The power switch and charge socket of an indoor robot lie behind an opening in its front cover. Staff uncover them with one hand, often daily, and must not be able to mislay what closes the opening. Splashes and cleaning cloths reach it.

Datum: the opening's centre on the cover's outer face, seen from outside.

- Opening: 76 x 30 mm with fully round ends, long side level.
- Cover: 3 mm thick, bowed outward in plan with a radius of about 897 mm.
- A 5 mm hole through the cover lies 66 mm to the right, at the same height.
- Behind the cover 5 mm is free; switch and socket keep to the middle of the opening.
- In front, up to 15 mm may stand out.
- It must swing 120° aside to let a plug in.
- 3,000 a year.

Closing, sealing and hanging on can all be one piece if it is soft. I press it from silicone, which bends daily without cracking and strips off a core with its undercuts.

A 2 mm lid follows the bow and overlaps the opening by 3 mm all round. Behind it a hollow collar with a 1.6 mm wall enters the opening. It is 0.1 mm oversize on each side, so it grips. A bead behind the wall stands 0.4 mm proud and is ramped both ways, so it snaps in and peels out.

A 10 mm wide strap runs to a stud in the 5 mm hole. The stud's head is 6.4 mm across and tapered, so it pushes in and then stays. The strap is free between lid and stud, and bends there.

At the other end a 20 x 18 mm tab lifts 35° off the cover for a finger, about 13 mm out.

CAD program (CadQuery, mm):

```python
"""Service cap. Silicone cap over the power switch and charge socket. It is peeled open by its tab and hangs on its strap.
The opening's centre on the cover's outer face lies at (0, -270.5, 130); -y points outward, z up, and +x to the right as seen from outside."""

import math
import cadquery as cq

BODY_HALF_L, BODY_END_R = 274, 900
WALL = 3
COVER_INSET = 3.5
SERVICE_Z = 130
SERVICE_HOLE = (76, 30)
CAP_T, CAP_RIM, CAP_GRIP, CAP_BEAD, CAP_STRAP_W, CAP_STUD_X, CAP_STUD_D = 2, 3, 0.1, 0.4, 10, 66, 5
CAP_TAB = (20, 18)
CAP_TAB_LIFT = 35


def plan_y(inset, x):
    """How far the outline's end arc reaches along y at this x."""
    return BODY_HALF_L - BODY_END_R + math.sqrt((BODY_END_R - inset) ** 2 - x**2)


def facing(y, x=0.0, z=0.0):
    """An upright workplane that looks toward -y."""
    return cq.Workplane("XZ", origin=(x, y, z))


def cap_tab_plane():
    """The middle plane of the cap's pull tab, which rises from the cover toward -x."""
    x = SERVICE_HOLE[0] / 2 - 2
    lift = math.radians(CAP_TAB_LIFT)
    return cq.Plane(
        origin=(-x, -plan_y(COVER_INSET - CAP_T / 2, x), SERVICE_Z),
        xDir=(math.cos(lift), math.sin(lift), 0),
        normal=(math.sin(lift), -math.cos(lift), 0),
    )


long, wide = SERVICE_HOLE

# cap plate and strap, bowed like the cover
cover = (
    cq.Workplane("XY", origin=(0, BODY_END_R - BODY_HALF_L, 0))
    .circle(BODY_END_R - COVER_INSET + CAP_T)
    .circle(BODY_END_R - COVER_INSET)
    .extrude(300)
)
cap = (
    facing(-250, z=SERVICE_Z)
    .slot2D(long + 2 * CAP_RIM, wide + 2 * CAP_RIM)
    .extrude(30)
    .pushPoints([(CAP_STUD_X / 2, 0)])
    .slot2D(CAP_STUD_X + CAP_STRAP_W, CAP_STRAP_W)
    .extrude(30)
    .intersect(cover)
)

# pull tab
tab_outline = (
    cq.Sketch()
    .push([(-CAP_TAB[0] / 2, 0)])
    .rect(*CAP_TAB)
    .reset()
    .vertices("<X")
    .fillet(6)
)
tab = cq.Workplane(cap_tab_plane()).placeSketch(tab_outline).extrude(CAP_T / 2, both=True)

# collar: straight flanks between two round ends
rows = [(-0.5, CAP_GRIP), (3.8, CAP_GRIP), (5, CAP_BEAD), (6.5, -0.5)]  # the bead behind the wall is ramped both ways
upper = [(deep, wide / 2 + proud) for deep, proud in rows]
lower = [(deep, -reach) for deep, reach in reversed(upper)]
end_x = (long - wide) / 2
cover_y = COVER_INSET - BODY_HALF_L
collar_end = (
    cq.Workplane("YZ", origin=(end_x, cover_y, SERVICE_Z))
    .polyline([(rows[0][0], 0), *upper, (rows[-1][0], 0)])
    .close()
    .revolve(180, (0, 0), (1, 0))
)
collar = (
    cq.Workplane("YZ", origin=(0, cover_y, SERVICE_Z))
    .polyline(upper + lower)
    .close()
    .extrude(end_x, both=True)
    .union(collar_end)
    .union(collar_end.mirror("YZ"))
    .cut(facing(-250, z=SERVICE_Z).slot2D(long - 3, wide - 3).extrude(30))
)

# stud on the strap's end, with a tapered head
stud_y = -plan_y(COVER_INSET + WALL, CAP_STUD_X + CAP_STUD_D)
stud = (
    cq.Workplane("XY", origin=(CAP_STUD_X, stud_y, SERVICE_Z))
    .polyline([
        (0, -WALL - 1),
        (CAP_STUD_D / 2, -WALL - 1),
        (CAP_STUD_D / 2, 0),
        ((CAP_STUD_D + 1.4) / 2, 0),
        ((CAP_STUD_D - 1.5) / 2, 3),
        (0, 3),
    ])
    .close()
    .revolve(360, (0, 0), (0, 1))
)

result = cap.union(tab).union(collar).union(stud)
```
